Each removable leg of a field robot has two sloping struts of 15 mm square tube, with 300 mm clear between their facing sides, and needs a crossbar there to carry a battery. The battery's rail lies on the crossbar's outer face and has three M4 threads, at the middle and 70 mm to each side. Pack and case weigh about 1.9 kg, with their centre some 42 mm out from that face, and the drone lifts at 2 g. The crossbar is joined to the struts for good. It gets wet, and works down to -30 °C. There are two legs to a robot and 240 crossbars a year.

Two g on 1.9 kg is only about 37 N, so stock and joining decide the section more than strength does. I use the struts' own size, 15 × 15 × 1.5 mm tube, sawn to 300 mm. It meets the struts flush and is welded to them. At mid span the load bends it with 37 × 300 / 8 = 1.4 N m, which stays under 10 MPa even at the screw holes. A closed tube also resists the twist from a pack that hangs out to one side.

The alloy is 6061, which keeps about twice the strength of 6063 beside a weld.

The rail's screws come from inside, to leave its outer side free for the pack. Each of the three stations has an 8.5 mm hole in the inner wall, which lets a 7.6 mm M4 head through, and a 4.5 mm hole in the outer wall. The head clamps one wall only, so the tube isn't crushed.

The part in FreeCAD (millimetres):

```python
"""Battery bar. It stands on one end, with z along its middle line; the outer face, which takes the rail, is toward +X."""

import FreeCAD as App
import Part
from FreeCAD import Vector

CLEAR = {3: 3.4, 4: 4.5, 5: 5.5}
HALF_L = 165
TUBE, TUBE_WALL = 15, 1.5
RAIL_SCREW_Y = (-70, 0, 70)
RAIL_ACCESS = 8.5  # the rail screws' heads go through one wall of the bar and clamp the other
X = Vector(1, 0, 0)


def bore(shape, mouths, way, d, depth):
    """Holes from each mouth along way."""
    return shape.cut([Part.makeCylinder(d / 2, depth, p, way) for p in mouths])


def tube(length):
    inner = TUBE - 2 * TUBE_WALL
    outside = Part.makeBox(TUBE, TUBE, length, Vector(-TUBE / 2, -TUBE / 2, 0))
    inside = Part.makeBox(inner, inner, length, Vector(-inner / 2, -inner / 2, 0))
    return outside.cut(inside)


BAR_L = 2 * (HALF_L - TUBE)

bar = tube(BAR_L)
for d, depth in ((RAIL_ACCESS, TUBE_WALL), (CLEAR[4], TUBE)):
    bar = bore(bar, [Vector(-TUBE / 2, 0, BAR_L / 2 + y) for y in RAIL_SCREW_Y], X, d, depth)

result = bar.removeSplitter()
Part.show(result)
```
